A car-body panel is pressed against this piece at every clamping, so its face sets where the panel sits. It is mounted on the front of a steel leg 30 mm high, with 3 mm of shims between.

Measure from the inner bolt, at the leg's mid-height. M8 bolts come through the leg from behind at 0 and 23 mm outwards, and reach 12.4 mm ahead of it. The leg has 6.05 mm dowel holes 11 mm inwards and 36 mm outwards, and ends 65 mm outwards. The panel's face lies 15 mm ahead of the leg. It may be touched only on a strip from 5 mm below mid-height to 15 mm above; lower down it bulges up to 2 mm towards you. The push is 739 N at most, as far as 56 mm outwards. Yearly need: 24.

With 15 mm between leg and panel and 3 mm of it shims, the block is 12 mm thick. It is 85 mm long and 30 mm high, as high as the leg behind it, so the push goes straight through as compression.

The panel may be touched only on its upper strip. The front face is therefore cut back 2.5 mm over its lowest 10 mm, which clears the 2 mm bulge and leaves a 20 mm band to bear.

C45 steel stands up to repeated contact with sheet edges and takes good M8 threads in 12 mm. It is milled, tumbled and blackened. The threads go right through, so thinner shims don't make the bolts touch bottom. With no shims at all, though, the bolts would stand 0.4 mm proud of the face and dent the panel. With less than 1 mm of shims, put a second 1.6 mm washer under each bolt's head. The dowels are pressed into 5.98 mm reamed holes and stay with the block when it comes off for a shim change. The outer front corner has a 3 mm chamfer.

CAD program (FreeCAD, mm):

```python
"""Rest block. The panel bears on the raised band of its front face.

X = 0 is the rear face and -X points to the panel. -Y is outwards, with the inner bolt at Y = -8. Z = 0 is mid-height.
"""

import FreeCAD as App
import Part
from FreeCAD import Vector

LEAD_IN = 0.5
PRESS = {6: 0.02, 10: 0.03}
BOLT_D = 8
DOWEL_D = 6
BRACKET_H = 30
LEG_L = 117
LEG_CHAMFER = 3
REST_NEAR, REST_FAR, REST_T, REST_RELIEF, REST_RELIEF_H = -74, 11, 12, 2.5, 10
REST_BOLT_YS = (-8, -31)
REST_DOWEL_YS = (3, -44)
INWARDS = Vector(1, 0, 0)


def outline(corners):
    """A face through corners (u, v)."""
    points = [Vector(u, v, -BRACKET_H / 2) for u, v in corners]
    return Part.Face(Part.makePolygon(points + points[:1]))


REST = [(0, REST_FAR), (-REST_T, REST_FAR), (-REST_T, REST_NEAR + LEG_CHAMFER), (LEG_CHAMFER - REST_T, REST_NEAR), (0, REST_NEAR)]

rest = outline(REST).extrude(Vector(0, 0, BRACKET_H))
relief = Part.makeBox(REST_T, 2 * LEG_L, BRACKET_H,
                      Vector(REST_RELIEF - 2 * REST_T, -LEG_L, REST_RELIEF_H - 1.5 * BRACKET_H))
rest = rest.cut(relief)

for y in REST_BOLT_YS:
    rest = rest.cut(Part.makeCylinder(BOLT_D / 2, REST_T, Vector(-REST_T, y, 0), INWARDS))

# fits get a lead-in
dowel_r = (DOWEL_D - PRESS[DOWEL_D]) / 2
for y in REST_DOWEL_YS:
    at = Vector(-REST_T, y, 0)
    rest = rest.cut(Part.makeCylinder(dowel_r, REST_T, at, INWARDS))
    rest = rest.cut(Part.makeCone(dowel_r + LEAD_IN, dowel_r, LEAD_IN, at, INWARDS))

result = rest.removeSplitter()
Part.show(result)
```
